Please design the white outside of our banquet chair's back, in bamboo style, over a welded steel core. Datum: floor, midway between the rear feet, y forward. The Ø22 upright tubes start 2 mm above the legs' ends at (±177, 0, 4.6) and run through a bend of radius 1,000, whose straights would meet at (±133, 77, 500), to finials topping out at (±172, 1, 918), with a Ø26 steel head and Ø18 neck inside. Ø12 rails, bowed rearward at radius 1,800, lie at heights 582, 659, 735 and 887. Five Ø5 wires join the top two, at pitch 48 below and 56 above. A Ø14 stretcher lies at 358 and a 19 mm square apron tube at 431.

Keep bare: the faces of the 6 mm pads on the apron's front at x = ±88, where the flanges of the seat's side rails bolt on, and the Ø10.6 pins on the stretcher's front at ±124, from 6 mm off its tube, for the Ø18 side braces. Glides enter the 19.6 mm tube bores from below. The steel carries the load; you add looks and weather cover. 50,000 a year.

The steel takes the load, so I choose the skin for colour and moulding: white polypropylene, shot over the core. The parting follows the middle of every member and the mould opens front to back, so the rings come free without slides.

The cover stays near 2.5 to 4.5 mm so that it cools evenly. That sets the outsides: uprights 27 mm at the foot, 31 at the bend and 28 under the finial; the top rail 20 and the lower rails 17; the stretcher 19; the apron 25 square. The spindles swell from 10.5 to 13.5. The finial is a flattened ball, 32 across.

Paired rings stand about 1 mm proud. The apron flows into each upright through a gusset of 36 mm radius, pocketed from the front to a 3.5 mm web, because it would otherwise be a 12.5 mm lump. A boss surrounds each pad and ends flush with its face. At the feet the plastic wraps 2 mm over the tube's end and leaves the bore open for the glide.

The model, in FreeCAD:

```python
"""Back frame."""

import FreeCAD as App
import Part
from FreeCAD import Vector
from math import asin, degrees, radians, sin, sqrt, tan

FOOT, KNEE, TOP = (177, 0, 4.6), (133, 77, 500), (172, 1, 918)
KNEE_R = 1000
FOOT_D, KNEE_D, TOP_D = 27, 31, 28
FINIAL_D, FINIAL_H, COLLAR = 32, 20, 27  # the collar's middle lies so far under the top
NECK_D = 24.5
LEG_RINGS, BACK_RINGS = (89, 197, 294, 370), (507, 582, 659, 735, 812)
BIG_BEAD, SMALL_BEAD = (4, 1.2), (3, 1.05)  # width and height of one ring of a pair
TOP_RAIL, SPINDLE_RAIL = (887, 20, 56), (BACK_RINGS[3], 17, 48)
UPPER_RAIL, LOWER_RAIL = (BACK_RINGS[2], 17, 48), (BACK_RINGS[1], 17, 48)
BACK_RAILS = (TOP_RAIL, SPINDLE_RAIL, UPPER_RAIL, LOWER_RAIL)
BOW_R = 1800
PLACES = range(-2, 3)  # five spindles, and five pairs of rings on a rail
SPINDLE_END_D, SPINDLE_D, SPINDLE_RING = 10.5, 13.5, 36
FRONT_RINGS = (98, 195, 279, 358)
STRETCHER_D = 19
REAR_STRETCHER_Z = FRONT_RINGS[3]
STRETCHER_RINGS = (-109, -42, 42, 109)
APRON_Z, APRON, GUSSET_R, GUSSET_IN = 431, 25, 36, 8
GUSSET_WALL, POCKET_H, POCKET_X = 3.5, 24, (105, 129)  # a pocket in the front of each gusset
SPRUE_D, SPRUE_L, SPRUE_DRAFT = 5, 6, 1  # the stub of the sprue, widest at the apron
BRACE_D, BRACE_X = 18, 124  # it leaves the rear stretcher inside the upright, clear of a stacked chair's leg
DRAFT = 1
LEG_TUBE, LEG_WALL = 22, 1.2
LEG_BORE = LEG_TUBE - 2 * LEG_WALL
BAR = (12, 1)
RUNG = (14, 1.5)
APRON_BOX = (19, 19, 2, 2.4)  # width, height, wall, corner radius; thick, for the melt's pressure
WIRE_D = 5
END_COVER = 2
LEAD_IN = 0.6  # an open tube's end is countersunk, as the seat of the mould's sprung plug
TUBE_END, SPIGOT_END, SPIGOT_D = 24, 29, LEG_BORE - 0.4
KNOB_D, KNOB_DEPTHS, KNOB_RADII = 26, (3, 4.5, 14.5), (6, 4)  # its crown, and the upper and lower end of its rim
GROOVE_D, GROOVE = 18, (17.5, 22.5)
RAIL_X = (88, 139)
PLATE_W, PLATE_H, TONGUE_W, TONGUE_L, PLATE_R = 52, 19, 22, 24, 3  # the T shape of pad and flange
PAD_T = 6
PAD_RIM = 2.5
PIN_D = 10.6
PIN_L = 32
PIN_IN = 6
SIDES = (1, -1)
X, Y, Z = Vector(1, 0, 0), Vector(0, 1, 0), Vector(0, 0, 1)
LEG, BACK = Vector(*KNEE) - Vector(*FOOT), Vector(*TOP) - Vector(*KNEE)
KNEE_ANGLE = LEG.getAngle(BACK)  # radians
LEG_RUN, BACK_RUN = (v.Length - KNEE_R * tan(KNEE_ANGLE / 2) for v in (LEG, BACK))
KNEE_RUN = KNEE_R * KNEE_ANGLE
UPRIGHT_L = LEG_RUN + KNEE_RUN + BACK_RUN


def sided(point, side):
    x, y, z = point
    return Vector(side * x, y, z)


def facing(origin, axis, toward=Y):
    """A place with its z along the axis, and its x as near to `toward` as can be."""
    return App.Placement(origin, App.Rotation(toward, Vector(), axis, "ZXY"))


def upright_place(side):
    return facing(sided(FOOT, side), sided(LEG, side), sided(BACK, side))


def station(run):
    """The place so far along an upright, from its own foot."""
    bent = min(max(run - LEG_RUN, 0), KNEE_RUN)
    turn = App.Placement(Vector(KNEE_R, 0, LEG_RUN), App.Rotation(Y, degrees(bent / KNEE_R)))
    return turn * App.Placement(Vector(-KNEE_R, 0, run - LEG_RUN - bent), App.Rotation())


def run_to(z):
    run = z
    for _ in range(5):
        run += z - (upright_place(1) * station(run)).Base.z
    return run


def post(z, side=1):
    """The point of an upright's axis at that height."""
    return (upright_place(side) * station(run_to(z))).Base


def bow(z, x):
    """The point of a back rail's axis at x."""
    end = post(z)
    return Vector(x, end.y + sqrt(BOW_R**2 - end.x**2) - sqrt(BOW_R**2 - x**2), z)


def across(z):
    """The middle between the uprights."""
    return App.Placement(Vector(0, post(z).y, z), App.Rotation())


REAR_Y = post(APRON_Z).y
SPINDLES = [(bow(SPINDLE_RAIL[0], k * SPINDLE_RAIL[2]), bow(TOP_RAIL[0], k * TOP_RAIL[2])) for k in PLACES]
UPRIGHTS = [upright_place(s) for s in SIDES]
FINIALS = [at * station(UPRIGHT_L) for at in UPRIGHTS]
SPINDLE_PLACES = [facing((a + b) * 0.5, b - a) for a, b in SPINDLES]
PIN_Y = post(REAR_STRETCHER_Z).y + RUNG[0] / 2
REAR_PINS = [facing(Vector(s * BRACE_X, PIN_Y, REAR_STRETCHER_Z), Y, X * s) for s in SIDES]
REAR_PADS = [facing(Vector(s * RAIL_X[0], REAR_Y + APRON_BOX[0] / 2, APRON_Z), Y, X * -1) for s in SIDES]


def placed(part, *places):
    """Copies of a part, one at each place."""
    copies = []
    for at in places:
        copy = part.copy()
        copy.Placement = at * part.Placement
        copies.append(copy)
    return copies


def joined(first, *others):
    return first.multiFuse(list(others), 1e-7)


def rod(d, a, b):
    return Part.makeCylinder(d / 2, (b - a).Length, a, b - a)


def bent_rod(d, start, centre, axis, angle):
    """A round rod along an arc about the centre."""
    section = Part.makeCircle(d / 2, start, axis.cross(start - centre))
    return Part.Face(Part.Wire([section])).revolve(centre, axis, angle)


def revolved(wire):
    return Part.Face(wire).revolve(Vector(0, 0, 0), Z, 360)


def turned(*points):
    """A solid of revolution about z, from (radius, z) corners."""
    return revolved(Part.makePolygon([Vector(r, 0, z) for r, z in points + points[:1]]))


def rounded(corners, radii):
    """A closed outline, with an arc at each corner that has a radius."""
    arcs = []
    for k, (corner, radius) in enumerate(zip(corners, radii)):
        if not radius:
            arcs.append((corner, None, corner))
            continue
        back = (corners[k - 1] - corner).normalize()
        ahead = (corners[(k + 1) % len(corners)] - corner).normalize()
        half = back.getAngle(ahead) / 2
        reach = radius / tan(half)
        middle = corner + (back + ahead).normalize() * (radius / sin(half) - radius)
        arcs.append((corner + back * reach, middle, corner + ahead * reach))
    edges = []
    for k, (start, middle, end) in enumerate(arcs):
        edges.append(Part.LineSegment(arcs[k - 1][2], start).toShape())
        if middle is not None:
            edges.append(Part.Arc(start, middle, end).toShape())
    return Part.Wire(edges)


def drafted(x, z, y):
    """A block between pairs of x and z, which narrows from the first y to the second."""
    inset = abs(y[1] - y[0]) * tan(radians(DRAFT))
    (y1, in1), (y2, in2) = sorted([(y[0], 0), (y[1], inset)])
    return Part.makeWedge(
        x[0] + in1, y1, z[0] + in1, z[0] + in2, x[0] + in2,
        x[1] - in1, y2, z[1] - in1, z[1] - in2, x[1] - in2,
    )


def ring_pair(d, bead):
    """Two bamboo rings on a member of diameter d."""
    r, (width, height) = d / 2, bead
    low, low_edge = Vector(r - 1, 0, -width), Vector(r - 0.3, 0, -width)
    high, high_edge = Vector(r - 1, 0, width), Vector(r - 0.3, 0, width)
    valley = Vector(r + 0.3, 0, 0)
    edges = [
        Part.LineSegment(low, low_edge),
        Part.Arc(low_edge, Vector(r + height, 0, -width / 2), valley),
        Part.Arc(valley, Vector(r + height, 0, width / 2), high_edge),
        Part.LineSegment(high_edge, high),
        Part.LineSegment(high, low),
    ]
    return revolved(Part.Wire([e.toShape() for e in edges]))


def knee(d):
    return bent_rod(d, Vector(0, 0, LEG_RUN), Vector(KNEE_R, 0, LEG_RUN), Y, degrees(KNEE_ANGLE))


def upright_core():
    return joined(
        rod(LEG_TUBE, Z * END_COVER, Z * LEG_RUN),
        knee(LEG_TUBE),
        rod(LEG_TUBE, station(LEG_RUN + KNEE_RUN).Base, station(UPRIGHT_L - TUBE_END).Base),
    )


def back_rail(z, d):
    """A back rail's arc from upright to upright."""
    end = post(z)
    centre = Vector(0, end.y + sqrt(BOW_R**2 - end.x**2), z)
    return bent_rod(d, Vector(-end.x, end.y, z), centre, Z, 2 * degrees(asin(end.x / BOW_R)))


def funnel(bore):
    """The mouth in the plastic at an open tube's end, and the countersink in the tube."""
    r = bore / 2 + LEAD_IN
    return turned((0, 0), (r, 0), (r, END_COVER), (0, END_COVER + r))


def make_finial_core():
    """Its spigot slides in the upright's tube to the jig's height, and is welded all round."""
    spigot, neck = SPIGOT_D / 2, GROOVE_D / 2
    crown, upper, lower = KNOB_DEPTHS
    corners = [
        (0, -crown), (KNOB_D / 2, -upper), (KNOB_D / 2, -lower), (spigot, -GROOVE[0]),
        (neck, -GROOVE[0]), (neck, -GROOVE[1]), (spigot, -GROOVE[1]), (spigot, -SPIGOT_END), (0, -SPIGOT_END),
    ]
    return revolved(rounded([Vector(r, 0, z) for r, z in corners], [0, *KNOB_RADII] + [0] * 6))


def plate_outline(rim=0, inset=0):
    """A T about the middle between its screws; the tongue backs the side rail's lower half."""
    grow = rim - inset
    w, h = PLATE_W / 2 + grow, PLATE_H / 2 + grow
    tongue, low = TONGUE_W / 2 + grow, -TONGUE_L - grow
    corners = [(w, h), (-w, h), (-w, -h), (-tongue, -h), (-tongue, low), (tongue, low), (tongue, -h), (w, -h)]
    outer, inner = PLATE_R - inset, PLATE_R + inset
    radii = [outer, outer, outer, inner, outer, outer, inner, outer]
    return rounded([Vector(x, y, 0) for x, y in corners], radii)


def make_plate(thickness):
    """A pad."""
    return Part.Face(plate_outline()).extrude(Z * thickness)


def upright_d(run):
    """The upright tapers from its bend toward both ends."""
    below, above = max(LEG_RUN - run, 0) / LEG_RUN, max(run - LEG_RUN - KNEE_RUN, 0) / (BACK_RUN - COLLAR)
    return KNEE_D - below * (KNEE_D - FOOT_D) - above * (KNEE_D - TOP_D)


def make_finial():
    """The finial, with the upright's back down to the bend."""
    ball = FINIAL_H / 2
    points = [
        (0, 0), (0.28 * FINIAL_D, -0.1 * ball), (0.45 * FINIAL_D, -0.42 * ball), (FINIAL_D / 2, -ball),
        (NECK_D / 2 + 0.8, -1.85 * ball),
    ]
    points = [Vector(x, 0, z) for x, z in points]
    tangent = Vector(-1, 0, -0.8)
    curve = Part.BSplineCurve()
    curve.interpolate(Points=points, InitialTangent=X, FinalTangent=tangent)

    # the neck's arc leaves the ball along its tangent
    start, end = points[-1], Vector(NECK_D / 2 + 0.6, 0, -2.15 * ball)
    chord = end - start
    inward = (tangent - chord * (tangent.dot(chord) / chord.dot(chord))).normalize()
    middle = (start + end) * 0.5 + inward * (chord.Length / 2 * tan(tangent.getAngle(chord) / 2))

    corners = [
        end,
        Vector(TOP_D / 2, 0, BIG_BEAD[0] + 1 - COLLAR),
        Vector(TOP_D / 2, 0, -COLLAR),
        Vector(KNEE_D / 2, 0, -BACK_RUN),
        Vector(0, 0, -BACK_RUN),
        points[0],
    ]
    edges = [curve.toShape(), Part.Arc(start, middle, end).toShape()]
    edges += [Part.LineSegment(a, b).toShape() for a, b in zip(corners, corners[1:])]
    return revolved(Part.Wire(edges))


def upright():
    parts = [Part.makeCone(FOOT_D / 2, KNEE_D / 2, LEG_RUN), knee(KNEE_D)]
    parts += placed(make_finial(), station(UPRIGHT_L))
    inward = UPRIGHTS[0].Rotation.inverted().multVec(X * -1)  # the rings' seams hide in the rails
    for run in [*map(run_to, LEG_RINGS + BACK_RINGS), UPRIGHT_L - COLLAR]:
        at = station(run)
        parts += placed(ring_pair(upright_d(run), BIG_BEAD), facing(at.Base, at.Rotation.multVec(Z), inward))
    return joined(*parts)


def spindle():
    half, end, middle = (SPINDLES[2][1] - SPINDLES[2][0]).Length / 2, SPINDLE_END_D / 2, SPINDLE_D / 2
    rings = [App.Placement(Vector(0, 0, s * SPINDLE_RING), App.Rotation()) for s in SIDES]
    core = turned(
        (0, -half), (end, -half), (middle, -SPINDLE_RING), (middle, SPINDLE_RING), (end, half), (0, half)
    )
    return joined(core, *placed(ring_pair(SPINDLE_D - 0.1, SMALL_BEAD), *rings))


def apron(half):
    """The square bar under the seat, between legs at +-half."""
    side = half - 2
    front = drafted((-side, side), (-APRON / 2, APRON / 2), (0, APRON / 2))
    return joined(front, gussets(half), sprue(SPRUE_L))


def sprue(length):
    tip = SPRUE_D / 2 - length * tan(radians(SPRUE_DRAFT))
    return Part.makeCone(SPRUE_D / 2, tip, length, Y * (APRON / 2), Y)


def gussets(half):
    """The rear apron flows into both uprights."""
    top, under = APRON / 2, -APRON / 2
    low = under - GUSSET_R + GUSSET_IN
    side = half - 2
    bend = half - GUSSET_IN - GUSSET_R  # x of the arc's centre
    z = under - GUSSET_R
    outlines = []
    for depth in (0, APRON / 2):
        r = GUSSET_R + depth * tan(radians(DRAFT))
        slant = r * sqrt(0.5)
        right = [
            Vector(bend, -depth, z + r),
            Vector(bend + slant, -depth, z + slant),
            Vector(bend + r, -depth, z),
        ]
        left = [sided(p, -1) for p in right]
        edges = [
            Part.LineSegment(left[0], right[0]),
            Part.Arc(right[0], right[1], right[2]),
            Part.LineSegment(right[2], left[2]),
            Part.Arc(left[2], left[1], left[0]),
        ]
        outlines.append(Part.Wire([e.toShape() for e in edges]))
    arch = Part.makeLoft(outlines, True, True)
    return drafted((-side, side), (low, top), (0, -APRON / 2)).cut(arch)


def gusset_pockets():
    """They are widest at the front."""
    flare = APRON * tan(radians(DRAFT))
    top = 0.3 - APRON / 2
    front = APRON / 2 + GUSSET_WALL
    pockets = []
    for s in SIDES:
        x1, x2 = sorted(s * x for x in POCKET_X)
        pockets.append(
            drafted((x1 - flare, x2 + flare), (top - POCKET_H - flare, top + flare), (front, front - APRON))
        )
    return pockets


def brace_boss():
    """The round seat at a brace's end, about the pin's root."""
    return turned((0, -PIN_IN), (BRACE_D / 2 + 0.15, -PIN_IN), (BRACE_D / 2, PIN_IN), (0, PIN_IN))


def pad_boss():
    """The plastic round and behind a pad, flush with its face."""
    inset = (PAD_RIM + PAD_T) * tan(radians(DRAFT))
    root = plate_outline(PAD_RIM).translated(Z * -PAD_RIM)
    face = plate_outline(PAD_RIM, inset).translated(Z * PAD_T)
    return Part.makeLoft([root, face], True, True)


def back_core():
    """The outside of the back's welded core."""
    width, height, _, radius = APRON_BOX
    half = post(APRON_Z).x
    bar = Part.makeBox(2 * half, width, height, Vector(-half, -width / 2, -height / 2))
    bar = bar.makeFillet(radius, [e for e in bar.Edges if e.Length > half])
    parts = placed(bar, across(APRON_Z))
    parts += placed(upright_core(), *UPRIGHTS)
    parts += placed(make_finial_core(), *FINIALS)
    parts += [back_rail(rail[0], BAR[0]) for rail in BACK_RAILS]
    parts += [rod(WIRE_D, a, b) for a, b in SPINDLES]
    parts.append(rod(RUNG[0], *[post(REAR_STRETCHER_Z, s) for s in SIDES]))
    parts += placed(rod(PIN_D, Z * -PIN_IN, Z * PIN_L), *REAR_PINS)
    parts += placed(make_plate(PAD_T), *REAR_PADS)
    return joined(*parts)


def back_body():
    half = post(APRON_Z).x
    right = upright()
    left = right.mirror(Vector(0, 0, 0), Y)
    parts = placed(right, UPRIGHTS[0]) + placed(left, UPRIGHTS[1])
    for z, d, pitch in BACK_RAILS:
        parts.append(back_rail(z, d))
        toward = Z * (-1 if z == TOP_RAIL[0] else 1)  # the rings' seams hide in the spindles
        rings = [facing(bow(z, k * pitch), Vector(BOW_R, k * pitch, 0), toward) for k in PLACES]
        parts += placed(ring_pair(d, SMALL_BEAD), *rings)
    stretcher_rings = [across(REAR_STRETCHER_Z) * facing(X * x, X) for x in STRETCHER_RINGS]
    parts += placed(spindle(), *SPINDLE_PLACES)
    parts.append(rod(STRETCHER_D, *[post(REAR_STRETCHER_Z, s) for s in SIDES]))
    parts += placed(ring_pair(STRETCHER_D, SMALL_BEAD), *stretcher_rings)
    parts += placed(apron(half), across(APRON_Z))
    body = joined(*parts)
    for pocket in gusset_pockets():
        body = body.cut(placed(pocket, across(APRON_Z))[0])
    return joined(body, *placed(brace_boss(), *REAR_PINS), *placed(pad_boss(), *REAR_PADS))


result = back_body().cut(back_core())
for mouth in placed(funnel(LEG_BORE), *UPRIGHTS):
    result = result.cut(mouth)
result = result.removeSplitter()
Part.show(result)
```
